- Covers for the motor pod at the end of a drone's arm, an upper and a lower one meeting at the arm's axis. White, outdoors all year. They carry only air load.
- Datum: rotor axis and arm axis, x outward. The arm is a 30 mm tube coming from -x.
- Inside: two clamps at x = ±25, each 8 × 47 mm and reaching 25 mm up and down; two speed controllers, one on the inner face of each motor plate, from x = -56 to -30, 28 mm wide and 8.5 mm deep.
- Motor plates close the pod above and below, inner faces at 25 mm, 2.5 mm thick: a teardrop of 36 mm radius at x = 0 and 23 mm at x = -42. 
- A light board, 43 × 14 × 1.6 mm, stands across at x = 35 and shines out through the nose.
- A light cover wraps the nose, 45.1 mm inner radius, with 2.2 mm screws at ±72°, 5.5 mm above and below the split.
- 480 covers a year.

At 480 a year a small mould pays, if one shape serves above and below. The shell is therefore symmetrical across the arm, and turning it over makes the other half. ASA keeps its colour in sunlight.

Each half is a barrel of 45 mm nose radius that narrows to 38 mm at the top and runs out into a neck round the tube, with 0.3 mm of play. The leaning sides let it leave a plain two-part tool. Walls are 1.6 mm, measured level. Square to the skin they thin to about 1 mm on the tail's slope above the neck and at the corners of the outer clamp's openings; the neck thickens to about 2.4 mm near its mouth.

No screws hold it to the arm. A ledge 2 mm wide lies under the motor plate's edge, so the two plates trap both halves.

Two ribs with slots hold the light board by its ends. The window, 72 mm wide, is cut half into each shell at the split, so it needs no side core. Only the two 1.7 mm pilot holes for the light cover point sideways; they are drilled in a jig into pads that thicken the wall.

CAD program (build123d, mm):

```python
"""Pod shell."""

import math
from functools import cache
from build123d import *

BOTH = (1, -1)
PILOT = {2.2: 1.7, 2.9: 2.3}  # for thread-forming screws in plastics
TUBE_D = 30
POD_CLAMP_U, POD_CLAMP_L, POD_CLAMP_W, POD_GAP = 25, 8, 47, 50
MOTOR_PLATE_R = 36
MOTOR_PLATE_TAIL = -42
MOTOR_PLATE_TAIL_R = 23
MOTOR_PLATE_T = 2.5  # aluminium: it carries the heat of motor and speed controller into the slipstream
MOTOR_FACE = POD_GAP / 2 + MOTOR_PLATE_T
POD_ROWS = [(0, 45, -64, 22), (9, 44.1, -61, 22), (18, 41.8, -53, 23.5), (27, 38, -42, 25)]  # height, nose radius, tail centre, tail radius
POD_WALL, POD_LEDGE, PRINT_PLAY = 1.6, 2, 0.3
NECK_END, NECK_END_R, NECK_ROOT, NECK_ROOT_R = -93, 17.2, -55, 24.5
BEZEL_R0 = 45.1
BEZEL_SHOULDER = 14
BEZEL_SCREW_ANGLE = 72
BEZEL_SCREW_Z = 5.5
BEZEL_PAD_R = 40.2
BEZEL_PAD_Z = 3
LENS_W = 80
LENS_H = 10
LIGHT_W = 14
LIGHT_X = 35
LIGHT_RIB_Y = 20
LIGHT_RIB_T = 1.4
BOARD_T = 1.6
Z = Vector(0, 0, 1)
STAND = (Align.CENTER, Align.CENTER, Align.MIN)
HANG = (Align.CENTER, Align.CENTER, Align.MAX)
CUT = Mode.SUBTRACT


def polar(r, angle):
    return Vector(r * math.cos(math.radians(angle)), r * math.sin(math.radians(angle)))


def seat(point, normal=Z):
    """The mouth of a hole, or the seat of a screw's head, with z out of the face."""
    return Plane(point, z_dir=normal).location


def drill(d, depth, *seats):
    with Locations(*seats):
        Cylinder(d / 2, depth, align=HANG, mode=CUT)


def block(x0, x1, y0, y1, z0, z1, radius=0, mode=Mode.ADD):
    """A box between its limits, its upright edges rounded."""
    with BuildSketch(Plane.XY.offset(min(z0, z1))) as plan:
        with Locations(((x0 + x1) / 2, (y0 + y1) / 2)):
            RectangleRounded(abs(x1 - x0), abs(y1 - y0), radius) if radius else Rectangle(abs(x1 - x0), abs(y1 - y0))
    extrude(plan.sketch, abs(z1 - z0), mode=mode)


def wrapped(*circles):
    """The outline that runs anticlockwise round (x, y, radius) corners; a negative radius is a hollow corner."""
    following = circles[1:] + circles[:1]
    normals = [math.degrees(math.atan2(b[1] - a[1], b[0] - a[0]) - math.acos((a[2] - b[2]) / math.dist(a[:2], b[:2]))) for a, b in zip(circles, following)]
    on = lambda c, angle: Vector(c[0], c[1]) + polar(c[2], angle)
    with BuildSketch() as outline:
        with BuildLine():
            for k, (a, b) in enumerate(zip(circles, following)):
                sweep_angle = (normals[k] - normals[k - 1]) % 360 - (360 if a[2] < 0 else 0)
                if a[2]:
                    ThreePointArc(on(a, normals[k - 1]), on(a, normals[k] - sweep_angle / 2), on(a, normals[k]))
                Line(on(a, normals[k]), on(b, normals[k]))
        make_face()
    return outline.sketch


def teardrop(more=0):
    return wrapped((0, 0, MOTOR_PLATE_R + more), (MOTOR_PLATE_TAIL, 0, MOTOR_PLATE_TAIL_R + more))


def pod_body(wall):
    """Half of the pod: a barrel between the two motors that runs out into a neck on the arm."""
    with BuildPart() as body:
        loft([Pos(0, 0, z) * wrapped((0, 0, nose - wall), (tail, 0, r - wall)) for z, nose, tail, r in POD_ROWS])
        with BuildSketch():
            bore = TUBE_D / 2 + PRINT_PLAY
            mouth = [(NECK_END + 3, bore), (NECK_END - 3, bore), (NECK_END - 3, 0)] if wall else [(NECK_END, NECK_END_R), (NECK_END - 2, 0)]
            Polygon((NECK_ROOT, 0), (NECK_ROOT, NECK_ROOT_R - wall), *mouth, align=None)
        revolve(axis=Axis.X, revolution_arc=180)
        if wall:
            block(-100, 50, -50, 50, POD_GAP / 2 - POD_WALL, POD_ROWS[-1][0], mode=CUT)
    return body.part


def drafted(plan, z0, z1, angle, mode=Mode.ADD):
    """A plan drawn up from z0 to z1; it narrows by the angle, or widens if that is negative."""
    extrude(Pos(0, 0, z0) * plan, z1 - z0, dir=Z, taper=angle, mode=mode)


@cache
def pod_core():
    """The room inside a pod shell, up to the ledge that the motor plate presses on."""
    ledge = POD_GAP / 2
    with BuildSketch() as clamp:
        Rectangle(POD_CLAMP_L + 1, POD_CLAMP_W + 1)
    with BuildSketch() as pad:
        with Locations(*[Location(polar(BEZEL_PAD_R + 3, side * BEZEL_SCREW_ANGLE), side * BEZEL_SCREW_ANGLE) for side in BOTH]):
            Rectangle(6, 5)
    with BuildSketch() as rib:
        with Locations(*[(LIGHT_X + 5.5, side * LIGHT_RIB_Y) for side in BOTH]):
            Rectangle(16, LIGHT_RIB_T)
    with BuildPart() as core:
        add(pod_body(POD_WALL))
        drafted(teardrop(-POD_LEDGE), ledge - 2, ledge, 3)
        for side in BOTH:
            drafted(Pos(side * POD_CLAMP_U, 0) * clamp.sketch, ledge - 3, ledge + PRINT_PLAY, 3)
        drafted(pad.sketch, BEZEL_PAD_Z, ledge - 2, -0.6, CUT)
        drafted(rib.sketch, 0, ledge - POD_WALL, -0.6, CUT)  # ribs with a slot for the light board
        with BuildSketch(Plane.XZ):
            with Locations((LIGHT_X + BOARD_T / 2, 0)):
                Trapezoid(BOARD_T + 0.4, LIGHT_W / 2 + 0.1, 89, align=STAND[1:])
        extrude(amount=LIGHT_RIB_Y + 2, both=True)
    return core.part


def bezel_seats(r, heights=BOTH):
    return [seat(polar(r, side * BEZEL_SCREW_ANGLE) + Z * k * BEZEL_SCREW_Z, polar(1, side * BEZEL_SCREW_ANGLE)) for side in BOTH for k in heights]


def light_window(width, height, mode):
    with BuildSketch(Plane.YZ.offset(BEZEL_SHOULDER + 4)) as window:
        SlotOverall(width, height)
    extrude(window.sketch, 40, mode=mode)


@cache
def make_pod_shell(drilled=True):
    """Upper and lower shell are one moulding; the motor plates press them together by the ledge."""
    with BuildPart() as shell:
        add(pod_body(0))
        light_window(LENS_W - 8, LENS_H - 2, CUT)
        add(pod_core(), mode=CUT)
        drafted(teardrop(PRINT_PLAY), POD_GAP / 2, MOTOR_FACE, -3, CUT)
        if drilled:
            drill(PILOT[2.2], 6, *bezel_seats(BEZEL_R0, (1,)))
    return shell.part


result = make_pod_shell()
```
